If the liner of our butterfly valve leaks, pressure tries to push the stem up out of the valve's neck. We need a ring that stops it.

Heights are from the ledge in the neck on which the ring lies. Above the ledge the neck has a 24 mm bore; the ledge's inner edge is 18.7 mm across. A DIN 472 circlip, 24 × 1.2, holds the ring down from a groove between 1.6 and 2.9 mm. The stem's shoulder is 15.5 mm across and ends level with the ledge. Above it the stem is 13.96 mm across and turns through 90°. The ring is put on over the stem's top.

At 10 bar on the 16.2 mm sealed bore, the stem lifts with π/4 × 16.2² × 1 MPa = 206 N. The valve stands outdoors under shelter, where damp air reaches the neck. Yearly number: 6,000.

A flat ring is enough to pass 206 N from the stem's shoulder to the circlip. It is pierced and blanked from 316 stainless sheet in one stroke of a compound die, and needs no coating in damp air.

The 14.3 mm hole clears the turning stem by 0.17 mm all round and still covers 0.6 mm of the shoulder. The 23.6 mm outside drops freely into the 24 mm bore.

At 1.5 mm thick, the ring ends 0.1 mm below the circlip's groove, so the circlip can snap in while the stem has hardly any room to rise. Even if the circlip bore only on the ring's rim, the moment would be 206 N × 4.65 mm / 2π = 152 Nmm. That gives 6 × 152 / (1.5² × 7.15 × ln(23.6/14.3)) = 113 MPa at the hole, and annealed 316 yields at about 205.

The model, in build123d:

```python
"""Retaining ring."""

from build123d import *

RING_HOLE, RING_OUTER, RING_T = 14.3, 23.6, 1.5  # retaining ring


def outline(points):
    """A closed face through (u, v) or (u, v, corner radius)."""
    with BuildSketch() as sketch:
        Polygon(*[p[:2] for p in points], align=None)
        for u, v, radius in (p for p in points if len(p) == 3):
            fillet(sketch.vertices().sort_by_distance((u, v))[0], radius)
    return sketch.sketch


def turned(points):
    """The (r, z) outline revolved about z."""
    with BuildPart() as part:
        with BuildSketch(Plane.XZ):
            add(outline(points))
        revolve(axis=Axis.Z)
    return part.part


inner = RING_HOLE
outer = RING_OUTER
z0 = 0
z1 = RING_T

result = turned([(inner / 2, z0), (outer / 2, z0), (outer / 2, z1), (inner / 2, z1)])
```
